Inside a greased gear case, a small pinion needs a support for its outer bearing. Datum: the case wall, and the pinion's axis, with the mating idler at 0°.

- Bearing: 30 mm outside, 7 mm wide, from 15.7 to 22.7 mm above the wall. It bears up to 2.2 kN radially.
- Pinion: 26.7 mm over its teeth, from 2 to 15 mm. Its inner bearing, also 30 mm outside, sits in the wall and stands 1.5 mm proud of it.
- Idler: 63 mm over its teeth, at the same height, its axis 41.85 mm away.
- In the wall, at 20 mm radius: two 4 mm pins, standing 6 mm high, at 75° and 285°; two M4 threads below clearance holes at 135° and 225°.
- A post of 20 mm diameter stands 30.9 mm from the axis, at 258°.
- Other gears turn from 25 mm up.
- 40 a year; it must come off for service.

The bearing has to sit over a pinion that meshes on one side, so the shape is a cup with one side cut away. I mill it from 6061, foot first, so that the bearing seat and both pin holes come from one zero. That is what keeps the pinion parallel to its idler.

The seat is bored 0.01 mm under 30 mm and has a 3.5 mm wall, but only 1.2 mm beside the two screw heads, over its upper 3.1 mm. A lip with a 26 mm hole stops the bearing. The cavity below is 31.2 mm wide, so the bearing goes in from the foot and the pinion turns free. The idler's cut has a radius of 32.3 mm, 0.8 mm clear of its teeth.

The pins take the side load: 2,200 N over two pins of 4 × 6 mm is 46 MPa on the aluminium. That load acts 19 mm above the wall, so the M4 screws hold the cup down against tilting. Their heads are sunk, and the top ends at 24 mm, 1 mm below the next gears. A hollow of 11 mm radius in each flank lets the post pass. It lives in grease, so it stays bare.

CAD program (OpenSCAD, mm):

```openscad
// Pinion carrier.

$fn = 192;
eps = 0.01;

TIGHT = 0.01;
CLEAR = 4.5;  // M4, ISO 273
COUNTERBORE = 7.6;
DOWEL_SLIP = 0.03;
DIAMOND_L = 6;
MODULE = 1.5;
IDLER_TEETH = 40;
FLIPPER_PINION_TEETH = 15;
PINION_SHIFT = 0.4;  // the shift keeps its teeth from being undercut
MOTOR_SCREW_R = 20;
FAR_SCREWS = [135, 225];
MOTOR_DOWELS = [75, 285];
CARRIER_R = 18.5;
CARRIER_TOP = 94;

// 6903 bearing
outside = 30;
width = 7;

foot = 70;
roof = 85.7;

function polar(centre, r, angle) = centre + r * [cos(angle), sin(angle)];
function spread(a, b, shift = 0) = MODULE * ((a + b) / 2 + shift);
function on_gearhead(angles) = [for (angle = angles) polar([0, 0], MOTOR_SCREW_R, angle)];
function positive(angle) = (angle % 360 + 360) % 360;

PINION_SPREAD = spread(IDLER_TEETH, FLIPPER_PINION_TEETH, PINION_SHIFT);

dowels = on_gearhead(MOTOR_DOWELS);
far = on_gearhead(FAR_SCREWS);
waists = [for (angle = [103, -103]) polar([0, 0], 30, angle)];

// Direction from the centre of circle a to where its straight run to circle b begins.
function tangent(a, b) =
    let (d = b[0] - a[0])
    atan2(d.y, d.x) - acos((a[1] - b[1]) / norm(d));

// The face inside a line that goes anticlockwise round circles [centre, r]; a negative r lies outside it.
module wrap(circles) {
    n = len(circles);
    polygon([
        for (i = [0 : n - 1])
            let (
                c = circles[i],
                come = tangent(circles[(i + n - 1) % n], c),
                go = tangent(c, circles[(i + 1) % n]),
                turn = c[1] > 0 ? positive(go - come) : -positive(come - go),
                steps = max(1, ceil(abs(turn) / 360 * $fn))
            )
            for (k = [0 : steps]) polar(c[0], c[1], come + turn * k / steps)
    ]);
}

// Bearing seat, going up from its mouth at z = 0.
module seat(d, depth, lead) {
    r = d / 2;
    rotate_extrude()
        polygon([[0, -eps], [r + lead, -eps], [r + lead, 0], [r, lead], [r, depth], [0, depth]]);
}

// Reamed, over a flat floor that keeps the pin from wandering; goes up from its mouth at z = 0.
module pin_seat(d, depth, slip = 0) {
    r = (d + slip) / 2;
    pilot = d / 2 - 0.1;
    rotate_extrude()
        polygon([
            [0, -eps], [r + 0.3, -eps], [r + 0.3, 0], [r, 0.3], [r, depth],
            [pilot, depth], [pilot, depth + 0.5], [0, depth + 0.5]
        ]);
}

// For an ISO 4762 screw; goes down from its head's mouth at z = 0, right through depth.
module counterbored(head_depth, depth) {
    translate([0, 0, -head_depth])
        cylinder(d = COUNTERBORE, h = head_depth + eps);
    translate([0, 0, -depth - eps])
        cylinder(d = CLEAR, h = depth + eps);
}

// A cup over the pinion, open toward the idler on +x; its waist lets the post pass. The case wall lies at z = 70.
module pinion_carrier() {
    difference() {
        translate([0, 0, foot])
            linear_extrude(CARRIER_TOP - foot)
                wrap([
                    [[0, 0], CARRIER_R],
                    [dowels[0], 4],
                    [waists[0], -11],
                    [far[0], 5],
                    [far[1], 5],
                    [waists[1], -11],
                    [dowels[1], 4]
                ]);

        translate([0, 0, foot - eps])
            linear_extrude(roof - foot + eps) {
                translate([PINION_SPREAD, 0])
                    circle(d = MODULE * (IDLER_TEETH + 2) + 1.6);
                circle(d = outside + 1.2);
            }

        translate([0, 0, roof])
            seat(outside - TIGHT, width, 0.3);
        translate([0, 0, roof])
            cylinder(d = outside - 4, h = CARRIER_TOP - roof + eps);

        for (at = dowels)
            translate([at.x, at.y, foot])
                pin_seat(4, DIAMOND_L, DOWEL_SLIP);
        for (at = far)
            translate([at.x, at.y, CARRIER_TOP])
                counterbored(4.4, CARRIER_TOP - foot);
    }
}

pinion_carrier();
```
